This frame forms the sloping front of a benchtop instrument, round its touch screen. Millimetres from the centre of the face: u across, v up the slope, w outward.

- The base's panels meet it along (v, w) = (-107, -25), (-81, -46), (69, -23), (118, -62), and a lift-off unit from there to (123, -15). The seams are 0.4 wide, centred on these lines, and turn with radius 20 at (-81, -46) and (69, -23). Skins run on flush, about 326 wide.
- A trim ring, 316×184, lies with its underside at w -2. Its top and bottom bow at radius 1,600; its corners have radius 24. A bezel fills it.
- Display, 196×146, centred, front at w -4.
- Lamp and USB socket hang behind the bezel at u -126, 10 wide, v -49 to 52.
- Bezel posts, diameter 7.6, pass at (±112, ±60).
- A steel bracket, front at w -19, holds the frame through 4 mm holes at (±130, ±66).
- Wiped with 70% ethanol; mains inside.
- 3,000 a year; any mould must be one-pull.

Chin, top and sides all flare back from the face, so a mould that opens square to the face releases the whole frame. PC-ABS V0 is chosen because the frame helps to enclose mains parts; ethanol on it is to be tested.

- **Face:** 4.2 mm thick, where the other walls are 3 mm. The trim ring's recess takes 2 mm of that and leaves 2.2 mm. The recess is 0.2 mm larger than the ring all round.
- **Display opening:** 200 × 150 mm, 2 mm clear on each side. The display's front lies 0.2 mm inside the thickness of the face, so it could not sit behind a closed one.
- **Other openings:** a slot of 16 × 106 mm for lamp and USB socket, and four 10 mm holes that clear the bezel's posts by 1.2 mm.
- **Bosses:** four reach back to the bracket at w = -19. They are cored 2.9 mm for thread-forming screws from behind, so none shows on the face.

The part in FreeCAD (millimetres):

```python
"""Front frame.

Hull and seams are drawn in the instrument's axes: x across, y to the rear, z up from the bench.
They are then moved to the face's axes, where x, y, z are u, v, w; all else is drawn there.
"""

import math
import FreeCAD as App
import Part
from FreeCAD import Vector

HALF, SEAM, WALL, GAP = 165, 183, 3, 0.4
SIDE_R, SIDE_Y, SIDE_Z = 8000, 230, 80
TOP, TOP_R, TOP_Y = 254, 3400, 450
CHIN_R = 1400
FACE_TILT, CHIN_TILT = 38, 27
FACE = App.Placement(Vector(0, 62.5, 179), App.Rotation(Vector(1, 0, 0), FACE_TILT))
CHIN = App.Placement(Vector(0, -5, 90), App.Rotation(Vector(1, 0, 0), CHIN_TILT))
SEAM_Y, SEAM_LEAN, EAR_Z, CHIN_Z = 207, 33, 203, 93
RING_X = 158
RING_Y = 92
RING_BOW = 1600
RING_R = 24
LEDGE = 2
DISPLAY = (196, 146)
BRACKET = -19
LAMP = (-126, 47)
FRAME_BOSSES = [(x, y) for x in (-130, 130) for y in (-66, 66)]
BEZEL_BOSSES = [(x, y) for x in (-112, 112) for y in (-60, 60)]
SIDES = (-1, 1)


def slope(degrees):
    return math.tan(math.radians(degrees))


def grown(size, by):
    return [v + 2 * by for v in size]


def round_corners(block, r):
    """Fillet the upright edges of a flat block."""
    height = block.BoundBox.ZLength
    return block.makeFillet(r, [e for e in block.Edges if e.BoundBox.ZLength > height / 2])


def window(size, r, z0, z1, spot=(0, 0)):
    """A rectangle with round corners that runs from z0 down to z1."""
    corner = Vector(spot[0] - size[0] / 2, spot[1] - size[1] / 2, z1)
    return round_corners(Part.makeBox(size[0], size[1], z0 - z1, corner), r)


def rod(d, z0, z1, taper, spot):
    """A round rod, drawn at z0, that runs up to z1 and narrows by the taper."""
    height = z1 - z0
    return Part.makeCone(d / 2, d / 2 - height * slope(taper), height, Vector(*spot, z0))


def nearest_edge(shape, *point):
    vertex = Part.Vertex(*point)
    return min(shape.Edges, key=lambda e: e.distToShape(vertex)[0])


def hull(inset=0):
    """The front of the instrument's outside, or a skin so far inside it."""
    body = Part.makeBox(400, 500, 250, Vector(-200, -100, 20))
    # the spheres are turned to keep their seams and poles off the body
    for s in SIDES:
        side = Part.makeSphere(SIDE_R - inset)
        side.Placement = App.Placement(Vector(s * (HALF - SIDE_R), SIDE_Y, SIDE_Z),
                                       App.Rotation(Vector(0, 0, 1), 90))
        body = body.common(side)
    top = Part.makeSphere(TOP_R - inset)
    top.Placement = App.Placement(Vector(0, TOP_Y, TOP - TOP_R), App.Rotation(Vector(1, 0, 0), 90))
    body = body.common(top)
    chin = Part.makeCylinder(CHIN_R - inset, 2000, Vector(0, CHIN_R, -1000))
    body = body.common(chin.transformed(CHIN.toMatrix()))
    front = Part.makeBox(1000, 1000, 1000, Vector(-500, -500, -1.4 * inset))
    body = body.cut(front.transformed(FACE.toMatrix()))

    body = body.makeFillet(32 - inset, [nearest_edge(body, s * HALF, 20, 60) for s in SIDES])
    body = body.makeFillet(22 - inset, [nearest_edge(body, s * HALF, 300, TOP) for s in SIDES])
    if not inset:
        planes = [f for f in body.Faces if isinstance(f.Surface, Part.Plane)]
        face = min(planes, key=lambda f: f.CenterOfMass.y)
        body = body.makeFillet(WALL, face.Edges)
    return body


def seam_at(z):
    """The slanted seam in front of the lift-off unit."""
    return SEAM_Y - (z - SEAM) * slope(SEAM_LEAN), z


JAW, CHEEK = (27, CHIN_Z), (131, EAR_Z)  # corners of the seam behind the front frame


def frame_zone():
    """The panel's outline seen from the side, less half the seam's gap, drawn across the instrument."""
    inset = GAP / 2
    turn = math.atan2(CHEEK[1] - JAW[1], CHEEK[0] - JAW[0])
    jaw, cheek = [(y - inset * math.tan(turn / 2), z + inset) for y, z in (JAW, CHEEK)]
    back = inset / math.cos(math.radians(SEAM_LEAN))
    ear, crown = [(y - back, z) for y, z in (seam_at(EAR_Z + inset), seam_at(380))]

    points = [(-150, CHIN_Z + inset), jaw, cheek, ear, crown, (-150, 380)]
    outline = Part.makePolygon([Vector(-250, y, z) for y, z in points + points[:1]])
    panel = Part.Face(outline).extrude(Vector(500, 0, 0))
    for corner, r in ((jaw, 20 - inset), (cheek, 20 + inset)):
        middle = Vector(0, *corner)
        panel = panel.makeFillet(r, [e for e in panel.Edges if (e.CenterOfMass - middle).Length < 0.01])
    return panel


def barrel(inset, z0, z1):
    """The trim ring's outline, with bowed top and bottom, from z0 up to z1."""
    x = RING_X - inset
    block = Part.makeBox(2 * x, 3 * RING_Y, z1 - z0, Vector(-x, -1.5 * RING_Y, z0))
    for side in SIDES:
        centre = Vector(0, side * (RING_Y - RING_BOW), z0 - 1)
        block = block.common(Part.makeCylinder(RING_BOW - inset, z1 - z0 + 2, centre))
    return round_corners(block, RING_R - inset)


frame = hull(0).common(frame_zone()).cut(hull(WALL))
frame = frame.transformed(FACE.inverse().toMatrix())

frame = frame.cut(barrel(-0.2, -LEDGE, LEDGE))
frame = frame.cut(window(grown(DISPLAY, 2), 3, 0, -2 * WALL))
frame = frame.cut(window((16, 106), 3, 0, -2 * WALL, (LAMP[0], 1)))
for x, y in BEZEL_BOSSES:
    frame = frame.cut(Part.makeCylinder(5, 2 * WALL, Vector(x, y, -2 * WALL)))

# Cored screw bosses, from their tips to their roots
for spot in FRAME_BOSSES:
    frame = frame.fuse(rod(7, BRACKET, -WALL, -1, spot))
    frame = frame.cut(rod(2.9, BRACKET, -WALL, 0.6, spot))

result = frame
Part.show(result)
```
